- Connects a hand-turned crank to the sliding carrier of a tube clamp.
- Crank pin: Ø4 steel, 7 mm from the crank's axis, sweeping 120°. It covers 4.8 mm of the link's width.
- Carrier pin: Ø4 steel, 25 mm from the crank pin.
- The carrier's fork is 5.3 mm wide, and its slot closes 5 mm above the carrier pin.
- The crank's face is 2.9 mm from the link's middle plane.
- A wall stands 12 mm behind the crank's axis.
- Thrust up to 264 N, at hand speed, a few times a shift.
- No regular oiling; enclosed, and occasionally damp.
- Quantity: 300 a year.

Slow swinging under 264 N without regular oiling suits bronze running directly on steel pins. The pressure at the crank pin is 264 / (4 × 4.8) = 14 MPa, low enough to do without separate bushes.

The blank is laser-cut from 5 mm phosphor bronze, which leaves 0.15 mm on each side in the fork. A laser edge is too rough and tapered for a bearing, so the eyes are drilled afterwards in a jig, to 4.03 mm and 25 mm apart.

The ends have a 4.5 mm radius. At the crank pin's rearmost point the link then reaches 7 + 4.5 = 11.5 mm behind the axis, 0.5 mm short of the wall. The same radius clears the top of the fork's slot by 0.5 mm. It leaves about 2.5 mm of metal round each eye.

The model, in FreeCAD:

```python
"""Link."""

import FreeCAD as App
import Part
from FreeCAD import Vector

LINK_L = 25
LINK_T = 5
LINK_R = 4.5
LINK_PIN_D = 4


def drill(shape, places, d, depth):
    for x, y in places:
        shape = shape.cut(Part.makeCylinder(d / 2, depth, Vector(x, y, 0)))
    return shape


outline = Part.Wire([
    Part.LineSegment(Vector(0, -LINK_R, 0), Vector(LINK_L, -LINK_R, 0)).toShape(),
    Part.Arc(Vector(LINK_L, -LINK_R, 0), Vector(LINK_L + LINK_R, 0, 0), Vector(LINK_L, LINK_R, 0)).toShape(),
    Part.LineSegment(Vector(LINK_L, LINK_R, 0), Vector(0, LINK_R, 0)).toShape(),
    Part.Arc(Vector(0, LINK_R, 0), Vector(-LINK_R, 0, 0), Vector(0, -LINK_R, 0)).toShape(),
])
link = Part.Face(outline).extrude(Vector(0, 0, LINK_T))
link = drill(link, [(0, 0), (LINK_L, 0)], LINK_PIN_D + 0.03, LINK_T)

result = link
Part.show(result)
```
